- Front half of a left robotic hand's housing. It covers the drives and carries a bonded soft pad 1.1 mm thick. An inner frame takes the finger loads; the shell takes knocks, indoors.
- Datum: wrist axis x = y = 0, z to the fingertips, palm toward -y, thumb toward -x.
- Back cover: meets it at y = 0.
- Wrist plate: face at z = 4.8, M2 countersunk hole at y = -14.4.
- Frame foot: 33.5 mm diameter, z 4.8 to 11.3, with a notch 7.6 wide at the front.
- Frame posts: 5 mm diameter, tapped M2.5, tops at y = -12.6, at (x, z) = (-19, 108.3), (0.4, 108.3), (19.3, 104.6).
- Knuckle brackets, 15.5 wide, fronts at y = -7, pass the top. Axes at (-29.6, 122.5), (-9.1, 128.7), (10.9, 123.6), (30.4, 119.7), fanned -3.5, 0, 3 and 5°.
- Thumb: leaves through the pad's hole, z 21.8 to 74.9, on the thumb side.
- Room: x ±50, y to -22.5.
- 2,000 a year.

The shell only has to survive knocks, so it can be a thin skin. At 2,000 a year a curved skin with bosses suits die casting in A380, with a 1.4 mm wall and sides leaning 2° so that it leaves the die toward the palm.

An M2.5 countersink is 1.55 mm deep, more than the wall. Three bosses therefore stand behind the screws and reach back to the frame's posts, which also sets the shell's depth.

At the wrist a half ring of 33.8 mm bore slips over the foot with 0.15 mm all round. A tapped lug, 7 wide, enters the foot's notch and takes the plate's M2 screw.

The top has four notches, open at the seam, with 0.15 to 0.3 mm beside each bracket. The thumb's opening runs from about z = 22.5 to 74.5 at the face, just inside the pad's hole, so the pad is backed by metal above and below it, except at the two corners toward the palm's middle and the upper corner on the thumb's side. The opening is rounded less than the hole there, and the pad hangs over it toward the middle by up to 2 mm at the top and 0.6 mm at the bottom, and on the thumb's side by about 3 mm. A bevelled bead about 1 mm high guards the pad's upper edge from peeling. Its two ends run on to the seam at y = 0, where they stand proud of the sides by about 0.6 mm at the thumb and 0.9 mm at the little finger. If they stopped 1.5 mm short of it, each would leave a ledge facing the seam, and lock in the front half of the die.

The part in CadQuery (millimetres):

```python
"""Palm shell."""

import math
import cadquery as cq

DRAFT = 1.0  # degrees, on die-cast walls
CLEARANCE = {1.6: 1.8, 2: 2.2, 2.5: 2.7, 3: 3.4}
COUNTERSINK = {2: 4.7, 2.5: 5.8}
WALL = 1.4
PALM_BASE = 7.2
PALM_ROWS = [  # z, thumb side, little-finger side, front
    (PALM_BASE, -27.5, 27.0, 12.5),
    (9.7, -31.1, 32.0, 14.4),
    (13.3, -34.8, 37.0, 16.5),
    (18.3, -38.6, 40.5, 18.2),
    (25.4, -41.2, 42.1, 18.8),
    (41.0, -43.2, 43.4, 18.8),
    (62.0, -44.3, 43.4, 18.2),
    (85.0, -43.5, 43.0, 16.8),
    (103.5, -41.9, 42.4, 15.9),
    (121.0, -39.8, 41.7, 15.4),
]
PALM_LEVELS = (PALM_BASE, 8.4, 9.7, 11.3, 13.3, 15.6, 18.3, 21.5, 25.4, 32, 37, 41, 45, 51, 62, 73, 85, 95, 103.5, 112, 121)
PALM_CORNER = 11.5
ARCH = [(-48, 106.0), (-40.2, 109.7), (-27, 114.5), (-6.5, 117.9), (14.6, 115.1), (28.5, 110.2), (48, 101.6)]  # x, z of the top
ARCH_CHAMFER = 0.9
BOSS_R, BOSS_BORE_R, BOSS_FOOT, BOSS_TOP = 18.25, 16.9, 4.8, 17.5
BOSS_LUG_W, BOSS_LUG_H, BOSS_LUG_IN = 7.0, 5.0, 11.9  # tapped lug inside each half of the boss
PAD_T = 1.1
PAD_UPPER = [(-50, 98.0), (-36, 98.3), (-24, 98.6), (-14, 98.5), (-3, 97.3), (8.6, 95.0), (14, 92.3), (17, 88.7), (18.4, 84.8), (19.9, 73),
             (21.3, 61), (22.6, 50.8), (24, 45.3), (26, 42.0), (29.8, 38.9), (34.5, 35.8), (40, 32.6), (50, 28)]  # x, z of the pad's edge
PAD_LOWER = [(50, 14.2), (36, 15.0), (29, 15.7), (20, 16.8), (10, 17.9), (0, 18.4), (-10, 17.4), (-18.5, 15.4), (-27, 12.6), (-50, 4)]
RIM_W = 2.6  # bevelled rim along the pad's upper edge
OPENING_X, OPENING_Y, OPENING_Z = -18.0, -2.6, (23.0, 74.0)  # for the thumb, under the pad
PALM_SCREWS = [(-19.0, 108.3), (0.4, 108.3), (19.3, 104.6)]  # x, z
POST_TOP = -12.6  # y at which the shell's bosses meet the frame's posts
WRIST_CIRCLE = 28.8  # four M3 cap screws into the frame's foot
POST_D = 5.0
KNUCKLE_Y = 0.3
FINGERS = {  # x and z of the base pin, fan
    "index": (-29.6, 122.5, -3.5),
    "middle": (-9.1, 128.7, 0.0),
    "ring": (10.9, 123.6, 3.0),
    "little": (30.4, 119.7, 5.0),
}
FINGER_W = 15.5
BRACKET_FRONT = -7.3
KNUCKLE = {name: cq.Location((x, KNUCKLE_Y, z), (0, 1, 0), fan) for name, (x, z, fan) in FINGERS.items()}


def lean(depth, degrees=DRAFT):
    return depth * math.tan(math.radians(degrees))


def row_at(rows, x):
    """The row at x, on curves that pass through the rows and never overshoot them."""
    steps = [b[0] - a[0] for a, b in zip(rows, rows[1:])]
    rates = [[(v - u) / h for u, v in zip(a, b)] for a, b, h in zip(rows, rows[1:], steps)]
    slopes = [rates[0], *([2 * p * q / (p + q) if p * q > 0 else 0 for p, q in zip(a, b)] for a, b in zip(rates, rates[1:])), rates[-1]]
    k = min(max(sum(r[0] <= x for r in rows) - 1, 0), len(steps) - 1)
    t, h = (x - rows[k][0]) / steps[k], steps[k]
    return [(1 + 2 * t) * (1 - t) ** 2 * a + t * (1 - t) ** 2 * h * p + t * t * (3 - 2 * t) * b + t * t * (t - 1) * h * q
            for a, b, p, q in zip(rows[k], rows[k + 1], slopes[k], slopes[k + 1])]


def palm_row(z, inset=0.0):
    """The palm's thumb side, little-finger side and front at z, so far under its skin."""
    row, low, high = row_at(PALM_ROWS, z), row_at(PALM_ROWS, z - 0.4), row_at(PALM_ROWS, z + 0.4)
    deep = [inset * math.hypot(1, (b - a) / 0.8) for a, b in zip(low, high)]
    return row[1] + deep[1], row[2] - deep[2], row[3] - deep[3]


def front_y(x, z):
    """The y of the shell's face."""
    x0, x1, front = palm_row(z)
    r, off = PALM_CORNER, lean(front - PALM_CORNER, 2 * DRAFT)
    over = min(max(x - (x1 - off - r), (x0 + off + r) - x, 0), r)
    return -front + r - math.sqrt(r * r - over * over)


def palm_skin(inset=0.0):
    """The solid palm in front of the seam. With an inset it reaches 1 past the seam."""
    wires, past = [], 1 if inset else 0
    for level in PALM_LEVELS:
        z = level + inset * max(0, 1 - (level - PALM_BASE) / 12)
        x0, x1, front = palm_row(z, inset)
        r, off = PALM_CORNER - inset, lean(front, 2 * DRAFT)
        slant = math.atan2(off, front + past)
        half = (math.pi / 2 + slant) / 2
        reach = r / math.tan(half)
        left, right = x0 + off, x1 - off
        side_x, side_y = reach * math.sin(slant), -front + reach * math.cos(slant)
        mid_x, mid_y = reach - r * math.cos(half), -front + r - r * math.sin(half)
        section = (
            cq.Workplane("XY")
            .moveTo(x0, past)
            .lineTo(left - side_x, side_y)
            .threePointArc((left + mid_x, mid_y), (left + reach, -front))
            .lineTo(right - reach, -front)
            .threePointArc((right - mid_x, mid_y), (right + side_x, side_y))
            .lineTo(x1, past)
            .close()
            .val()
        )
        tilt = -DRAFT * max(0, 1 - (level - PALM_BASE) / 8)  # the floor has draft too
        wires.append(section.moved(cq.Location((0, 0, z), (1, 0, 0), tilt)))
    return cq.Workplane(obj=cq.Solid.makeLoft(wires))


def above_arch(drop=0.0):
    """All that lies above the palm's arched top, which falls away from the seam."""
    wires = []
    for y in (2, -24):
        arch = [(x, z - drop - lean(-y, 1.5 * DRAFT)) for x, z in ARCH]
        wires.append(
            cq.Workplane("XZ", origin=(0, y, 0))
            .spline(arch)
            .lineTo(arch[-1][0], 130)
            .lineTo(arch[0][0], 130)
            .close()
            .val()
        )
    return cq.Workplane(obj=cq.Solid.makeLoft(wires, True))


def palm_room():
    """The hollow of the shell, with that of the wrist boss."""
    boss = cq.Workplane("XY", origin=(0, 0, BOSS_FOOT - 1)).circle(BOSS_BORE_R).extrude(BOSS_TOP - BOSS_FOOT + 1)
    return palm_skin(WALL).cut(above_arch(WALL)).union(boss)


def knuckle_notch():
    """Where a knuckle bracket passes the top wall; it widens toward the seam."""
    w, front = FINGER_W / 2 + 0.2, BRACKET_FRONT - 3.2
    return (
        cq.Workplane("XY", origin=(0, 0, -17.5))
        .polyline([(w + 0.1, 3), (w - 0.2, front), (-w + 0.2, front), (-w - 0.1, 3)])
        .close()
        .extrude(14.5)
        .edges("|Z")
        .edges("<Y")
        .fillet(4.5)
    )


def boss_lug():
    """The tapped lug by which the wrist plate holds a half of the boss"""
    w, root = BOSS_LUG_W / 2, -(BOSS_BORE_R + 0.4)
    return (
        cq.Workplane("XY", origin=(0, 0, BOSS_FOOT))
        .polyline([(w, -BOSS_LUG_IN), (w + 0.2, root), (-w - 0.2, root), (-w, -BOSS_LUG_IN)])
        .close()
        .extrude(BOSS_LUG_H)
        .edges("|Z")
        .edges(">Y")
        .fillet(1.0)
    )


def half_boss():
    return (
        cq.Workplane("XY", origin=(0, 0, BOSS_FOOT))
        .moveTo(-BOSS_R, 0)
        .threePointArc((0, -BOSS_R), (BOSS_R, 0))
        .close()
        .extrude(BOSS_TOP - BOSS_FOOT + 2.5)
    )


def pad_prism():
    return (
        cq.Workplane("XZ", origin=(0, 5, 0))
        .moveTo(*PAD_UPPER[0])
        .spline(PAD_UPPER[1:], includeCurrent=True)
        .lineTo(*PAD_LOWER[0])
        .spline(PAD_LOWER[1:], includeCurrent=True)
        .close()
        .extrude(35)
    )


def pad_rim():
    """The bevelled bead that guards the pad's upper edge."""
    edge, sections = cq.Edge.makeSpline([cq.Vector(x, z, 0) for x, z in PAD_UPPER]), []
    fine = edge.positions([k / 400 for k in range(401)])

    def on_side(z, which):
        return cq.Vector(palm_row(z)[which] + lean(1, 2 * DRAFT) * (2 * which - 1), 1, z)  # 1 past the seam

    spots = [cq.Vector(p.x, front_y(p.x, p.y), p.y) for p in fine if palm_row(p.y)[0] + 0.6 < p.x < palm_row(p.y)[1] - 0.6]
    path = [on_side(spots[0].z, 0), *spots, on_side(spots[-1].z - 0.2, 1)]
    run = [0]
    for a, b in zip(path, path[1:]):
        run.append(run[-1] + (b - a).Length)

    def point(s):
        k = min(max(sum(r <= s for r in run) - 1, 0), len(path) - 2)
        return path[k] + (path[k + 1] - path[k]) * ((s - run[k]) / (run[k + 1] - run[k]))

    for k in range(41):
        s = run[-1] * k / 40
        p, ahead = point(s), (point(s + 1) - point(s - 1)).normalized()
        x0, x1, front = palm_row(p.z)
        out = cq.Vector(p.x - min(max(p.x, x0 + PALM_CORNER), x1 - PALM_CORNER), min(p.y + front - PALM_CORNER, -0.5), 0).normalized()
        away = out.cross(ahead).normalized()
        out = ahead.cross(away)
        high = PAD_T * (1 - 0.5 * abs(out.x)) - 0.1
        corners = [(-0.8, -0.5), (-0.8, high), (0.5, high), (RIM_W + 1.1, -0.5)]
        sections.append(cq.Wire.makePolygon([p + away * a + out * b for a, b in corners], close=True))
    return cq.Workplane(obj=cq.Solid.makeLoft(sections))


def thumb_opening():
    """Under the pad and the bellows"""
    z0, z1 = OPENING_Z
    return (
        cq.Workplane("XZ", origin=((OPENING_X - 55) / 2, OPENING_Y, (z0 + z1) / 2))
        .placeSketch(cq.Sketch().rect(OPENING_X + 55, z1 - z0).vertices().fillet(7.0))
        .extrude(26 + OPENING_Y, taper=-2 * DRAFT)
    )


def cast_palm_shell():
    shell = palm_skin().cut(above_arch())
    shell = shell.faces(">Z").edges("not >Y").chamfer(ARCH_CHAMFER)
    shell = shell.union(half_boss())
    past_seam = cq.Workplane("XY").box(100, 5, 120, centered=(True, False, False))
    shell = shell.union(pad_rim().cut(pad_prism()).cut(past_seam))  # cut off at the seam, so that no ledge locks in the die
    shell = shell.cut(palm_room())
    notch = knuckle_notch().val()
    for place in KNUCKLE.values():
        shell = shell.cut(cq.Workplane(obj=notch.moved(place)))
    shell = shell.cut(thumb_opening()).union(boss_lug())
    for x, z in PALM_SCREWS:  # bosses behind the countersinks
        post = (
            cq.Workplane("XZ", origin=(x, POST_TOP, z))
            .circle(POST_D / 2 + 0.3)
            .extrude(POST_TOP - front_y(x, z) - WALL / 2, taper=-3 * DRAFT)
        )
        shell = shell.union(post)
    return shell


def lug_hole():
    return cq.Workplane("XY", origin=(0, -WRIST_CIRCLE / 2, BOSS_FOOT)).circle(2 / 2).extrude(BOSS_LUG_H)


def screw_hole(x, z):
    """A countersunk clearance hole, from the shell's face to the post."""
    y = front_y(x, z)
    r, mouth, depth = CLEARANCE[2.5] / 2, COUNTERSINK[2.5] / 2, POST_TOP - y
    return (
        cq.Workplane("XY", origin=(x, y, z))
        .polyline([(0, -0.4), (mouth, -0.4), (mouth, 0), (r, mouth - r), (r, depth), (0, depth)])
        .close()
        .revolve(360, (0, 0), (0, 1))
    )


shell = cast_palm_shell().cut(lug_hole())
for x, z in PALM_SCREWS:
    shell = shell.cut(screw_hole(x, z))

result = shell
```
